Two of these long members lie on the floor, front and rear, under a welded workbench. We need 4,000 a year.

Measure from mid-length. Six posts, each 40 mm wide and 60 mm front to back, stand on the member at ±279, ±837 and ±1,395 mm, flush with both its faces. Its ends finish flush with the outer posts. Cross members 60 mm wide and 40 mm high meet its inner side at ±279, ±837 and ±1,385 mm, level at top and bottom. A floor sheet laps 20 mm onto its top.

Worst load: the empty bench, 450 kg, is lifted on forks 700 mm apart. Assume this member alone carries half of it, evenly spread. Workshops are damp at times.

The outer posts set the length: 2 x 1,395 + 40 = 2,830 mm. Posts and cross members set the outside at 60 mm deep and 40 mm high, so what remains to choose is the section and wall.

On the forks each end overhangs 1,065 mm. Half of 450 kg is 0.78 N/mm, which gives 0.78 x 1,065² / 2 = 442 Nm. A rectangular tube with a 2 mm wall has a section modulus of about 5,000 mm³ in this direction, so the stress is 88 MPa. S235 yields at 235 MPa, so a thicker wall would only add mass.

I use stock S235 tube with 3 mm outside corners, sawn square. It needs no holes, because everything is welded to its faces. Its flat top gives the posts a seat and the floor sheet its lap. Powder coat goes on after welding.

CAD program (OpenSCAD, mm):

```openscad
// Rail.

$fn = 96;

TUBE_FACE = 40;
TUBE_DEPTH = 60;
TUBE_WALL = 2;
TUBE_R = 3;
BANKS = 5;
BAY_W = 518;
BANK_PITCH = BAY_W + TUBE_FACE;
FRAME_L = BANKS * BANK_PITCH + TUBE_FACE;
length = FRAME_L;

module rounded_rect(w, h, r) {
    offset(r = r)
        square([w - 2 * r, h - 2 * r], center = true);
}

module outer() {
    rounded_rect(TUBE_DEPTH, TUBE_FACE, TUBE_R);
}

module bore() {
    rounded_rect(
        TUBE_DEPTH - 2 * TUBE_WALL,
        TUBE_FACE - 2 * TUBE_WALL,
        TUBE_R - TUBE_WALL
    );
}

module rail() {
    rotate([90, 0, 90])
        linear_extrude(height = length, center = true)
            difference() {
                outer();
                bore();
            }
}

rail();
```
